- Closes the filler of a small seed bin that hangs under a drone's boom, in rotor wash.
- Datum: centre of the filler, on the bin's roof. The roof slopes 22° down toward the front.
- Filler: 52 wide x 36 along the slope, corner radius 8, through a 3 mm polyethylene wall.
- The slope begins 23 above the centre and ends 29 below it. The bin is 76 wide.
- Opened and shut by hand at every refill, often with wet gloves; no tools and no loose fasteners.
- Must keep out splashes and stay on under vibration.
- Eight bins per aircraft use it: 160 a year.

A quick, tool-free closure on a plain hole suggests a snap lid. It is printed in PA12, which makes cap, spigot and spring arms one piece and stands repeated bending.

The cap is 76 x 56 x 8 mm with a 1.5 mm wall. It covers the bin's full width and hangs about 3 mm past the slope's lower end, where a gloved finger can lift it. Rain runs off the cap and not into the filler.

A shoulder round the opening sits on the roof, and a 51.4 x 35.4 mm spigot locates the lid in the hole. At each end of the long side an arm 17 mm wide and 1.5 thick reaches through and hooks under the wall, with 0.6 mm of overlap. The arms are rooted in the cap's top, not at the roof's level, so about 10 mm can bend. The strain is 1.5 x 1.5 x 0.6 / 10² = 1.35%. Arms as short as the wall is thick would be strained many times more.

The model, in FreeCAD:

```python
"""Lid."""

import FreeCAD as App
import Part
from FreeCAD import Vector

BIN_WALL = 3
LID = (76, 56, 8)
LID_H = 8
LID_SHIFT = 4
FILL = (52, 36, 8)


def block(xs, ys, zs):
    return Part.makeBox(xs[1] - xs[0], ys[1] - ys[0], zs[1] - zs[0], Vector(xs[0], ys[0], zs[0]))


def pad(size, start, end, at=(0, 0), grow=0):
    """A rectangle (width, depth, corner radius), grown all round and extruded from start to end."""
    x, y = size[0] / 2 + grow, size[1] / 2 + grow
    box = block((at[0] - x, at[0] + x), (at[1] - y, at[1] + y), (start, end))
    corners = [e for e in box.Edges if e.BoundBox.ZLength > (end - start) / 2]
    return box.makeFillet(size[2] + grow, corners)


LID_WALL = 1.5


def filler_spigot():
    """A shoulder that seats on the bin, a spigot that enters the filler, and two arms that snap under the bin's wall."""
    wall, arm_w, x, top = LID_WALL, 17, FILL[0] / 2 - 0.3, LID_H - LID_WALL
    spigot = pad(FILL, 0, top, grow=2.2)
    spigot = spigot.fuse(pad(FILL, -BIN_WALL, 0, grow=-0.3))
    spigot = spigot.cut(pad(FILL, -BIN_WALL, top, grow=-0.3 - wall))
    spigot = spigot.cut(block((-x - 1, x + 1), (-arm_w / 2 - 1, arm_w / 2 + 1), (-BIN_WALL, top)))
    arm = [(x - wall, top), (x, top), (x, 0.3 - BIN_WALL), (x + 0.9, -BIN_WALL - 0.6), (x + 0.9, -BIN_WALL - 1.2), (x - 0.3, -BIN_WALL - 3.5), (x - wall, -BIN_WALL - 3.5)]
    shapes = [spigot]
    for s in (-1, 1):
        points = [Vector(s * a, -arm_w / 2, b) for a, b in arm]
        profile = Part.Face(Part.makePolygon(points + points[:1]))
        shapes.append(profile.extrude(Vector(0, arm_w, 0)))
    return shapes


part = pad(LID, 0, LID_H, (0, -LID_SHIFT))
part = part.makeFillet(2.5, [e for e in part.Edges if e.CenterOfMass.z > LID_H - 0.01])
part = part.cut(pad(LID, 0, LID_H - LID_WALL, (0, -LID_SHIFT), -LID_WALL))
part = part.multiFuse(filler_spigot())

result = part.removeSplitter()
Part.show(result)
```
